A telescopic boom slides 500 mm at 15 mm/s, one square steel tube inside another. At the tail of the inner tube, a sliding piece on each of its four faces must keep steel from steel. The inner tube is 70 mm square outside with 9 mm corner radii; the outer one is 80 mm square inside, so each gap is 5 mm. Steel shims, 1.25 mm in the nominal case, lie under the piece to take up tube tolerance, and 0.25 mm of play should remain. Two plastic pegs stand in the tube's face, 40 mm apart along the boom, with heads 19.9 mm across and 4.7 mm high measured from the tube. The most loaded face presses with about 6 kN. The boom works outdoors and is greased rarely, if ever. Yearly need: 600.

Dry sliding against a steel tube, with rain about, suits acetal: it runs without grease and does not rust. The thickness follows from the gap: 5 mm less 1.25 of shim and 0.25 of play leaves 3.5 mm.

The inner tube has 52 mm of flat between its corner radii, so the pad is 48 mm wide and lies fully supported. It is 70 mm long. Less the two holes, that leaves about 2,720 mm², and 6 kN gives 2.2 MPa, a low pressure for acetal at this slow speed.

Two 20 mm holes, 40 mm apart, drop over the peg heads, which take the drag of sliding. With the nominal shims the heads end 0.05 mm under the pad's face, so the pad touches first. With less than 1.2 mm of shim they would stand above it and rub on the outer tube or jam in it; before the tubes go together, such heads must be cut down by as much as the shims are thinner than 1.25 mm. The outline is cut from sheet by laser with 3 mm corners. All four faces take the same piece.

CAD program (FreeCAD, mm):

```python
"""Wear pad."""

import FreeCAD as App
import Part
from FreeCAD import Vector

PAD = (48, 70, 3.5)
PEGS, PEG_HOLES = [(0, -20), (0, 20)], (16, 20)  # stepped acetal pegs hold the pads and wear down with them


def pad(width, height, thickness, radius):
    """A centred plate with rounded corners."""
    plate = Part.makeBox(width, height, thickness, Vector(-width / 2, -height / 2, 0))
    corners = [e for e in plate.Edges if e.BoundBox.ZLength > thickness / 2]
    return plate.makeFillet(radius, corners)


def holes(diameter, depth, spots):
    return [Part.makeCylinder(diameter / 2, depth + 2, Vector(x, y, -1)) for x, y in spots]


thickness = PAD[2]
hole = PEG_HOLES[1]

part = pad(*PAD[:2], thickness, 3)
part = part.cut(holes(hole, thickness, PEGS))

result = part
Part.show(result)
```
